Four identical bars tie together the two side tubes of a bedside machine's base and carry its drive, chassis and floor tray; 1,600 are needed a year. Measured from the bar's centre, with x along the machine, the tubes are 20 mm in diameter, lie at y ±98 and rest on the bar's top, to which they are welded. From above come M5 screws at (9, ±28) for a bearing plate and at (−8, ±51) and (−8, ±72) for the chassis and motor; from below come M4 screws at (0, ±80) for the tray, whose side walls stand at least 216 mm apart. The bearing plate passes on a 700 N thrust along x, 25 mm above the bar's top. The air is dry indoor air.

The thrust tries to roll the bar over. About the middle of the bar's thickness, 3 mm below its top, that is 700 N × 28 mm = 19.6 N m, half to each tube. A flat bar of S235, 30 × 6 mm, sees about 38 MPa in torsion beside a 5 mm hole, so strength is ample. The 6 mm thickness also gives each M5 thread more than one diameter of steel, so the bar needs no nuts underneath.

At 206 mm it reaches 5 mm past each tube's axis. That leaves a seat for the weld and at least 5 mm to the tray's walls.

The outline is laser-cut from plate, with 3 mm corners. The holes are drilled and tapped after welding, in a jig, so that welding heat can't shift the pattern. All four bars carry every hole, although no position uses them all; one part number can then go anywhere in the frame. Zinc plating follows.

CAD program (FreeCAD, mm):

```python
"""Cross bar."""

import FreeCAD as App
import Part
from FreeCAD import Vector

SIDES = (-1, 1)  # near, far
BAR = (30, 206, 6)
BAR_PLATE, BAR_INNER, BAR_OUTER, BAR_TRAY = (9, 28), (-8, 51), (-8, 72), (0, 80)  # tapped holes, in pairs


def pairs(x, y):
    return [(x, side * y) for side in SIDES]


def bar_holes():
    return [(x, y, d) for hole, d in ((BAR_PLATE, 5), (BAR_INNER, 5), (BAR_OUTER, 5), (BAR_TRAY, 4)) for x, y in pairs(*hole)]


def drill(shape, holes):
    """Takes holes (x, y, diameter) out of the shape."""
    tools = [Part.makeCylinder(d / 2, BAR[2] + 2, Vector(x, y, -1)) for x, y, d in holes]
    return shape.cut(tools)


length, width, height = BAR
bar = Part.makeBox(length, width, height, Vector(-length / 2, -width / 2, 0))
corners = [e for e in bar.Edges if abs(e.CenterOfMass.z - height / 2) < 0.01]
bar = bar.makeFillet(3, corners)
bar = drill(bar, bar_holes())

result = bar
Part.show(result)
```
